Three geared drives in each robot have a bearing block with a face of 84 × 42 mm, and this piece closes that face; 300 are needed a year. The shaft's axis, in the middle of the face, is the datum. The piece must keep in a ball bearing of 32 mm outside diameter, flush with the face, without touching its inner ring (23.8 mm), against up to 100 N along the shaft.

Four M4 screws pass through it and the block into the motor behind, at x −35 and 13, y ±15. An encoder ring of 40.7 mm diameter turns with the shaft, its near face 4 mm off the block. The encoder's reader, 25 × 35 mm, is fixed beside the ring by two M3 screws at x 37.7, y ±14.

The encoder ring runs 4 mm above the block, which settles the thickness: 3.42 mm steel sheet leaves 0.58 mm under it. It also gives the reader's M3 screws nearly seven turns of thread, so no nuts are needed.

The same gap rules out raised screw heads, since the two screws at x 13 lie partly under the ring. All four are countersunk, and their heads need only about 2.2 mm of the sheet.

The centre hole is 28 mm. It covers the bearing's outer ring by 2 mm all round and stays 2 mm clear of the inner one. Between this hole and the nearest countersinks 1.4 mm of steel remains.

The outline matches the block, with 2 mm corners. It is laser-cut, tapped, countersunk, tumbled and zinc-plated.

The model, in CadQuery:

```python
"""Drive cap."""

import cadquery as cq

STEEL = 3.42
CLEAR = {3: 3.4, 4: 4.5, 5: 5.5, 6: 6.6}  # clearance holes
SINK = 2.24  # a countersunk head's diameter, in thread diameters (ISO 10642)
SIDES = (-1, 1)  # to either side of a middle, along x or y
DRIVE = (84, 42, 46)
DRIVE_BORE = 28
ENCODER_GAP = 0.3
READER_SCREWS = (17, 28)
SMALL_RING = (40.74, 15, 27, 4)
BIG_MOTOR = dict(box=(58, 40, 33), end=18, can=(31.5, 52), shaft=(8, 15, 7, 12), bush=(13, 1), holes=(48, 30), thread=(4, 6))


def grid(dx, dy):
    return [(i * dx / 2, j * dy / 2) for j in SIDES for i in SIDES]


def sunk(points, d, depth=12):
    """A clearance hole for a countersunk screw, at each point of the workplane."""
    return points.cskHole(CLEAR[d], SINK * d, 90, depth=depth)


def motor_holes(motor):
    return [(motor["end"] - motor["box"][0] / 2 + x, y) for x, y in grid(*motor["holes"])]


def reader_holes(ring):
    return [(ring[0] / 2 + ENCODER_GAP + READER_SCREWS[0], s * READER_SCREWS[1] / 2) for s in SIDES]


cap = (
    cq.Workplane("XY")
    .rect(*DRIVE[:2])
    .extrude(STEEL)
    .edges("|Z")
    .fillet(2)
    .faces(">Z")
    .workplane(origin=(0, 0, 0))
    .hole(DRIVE_BORE)
    .pushPoints(reader_holes(SMALL_RING))
    .hole(3)  # M3
)
cap = sunk(cap.faces(">Z").workplane(origin=(0, 0, 0)).pushPoints(motor_holes(BIG_MOTOR)), 4)

result = cap
```
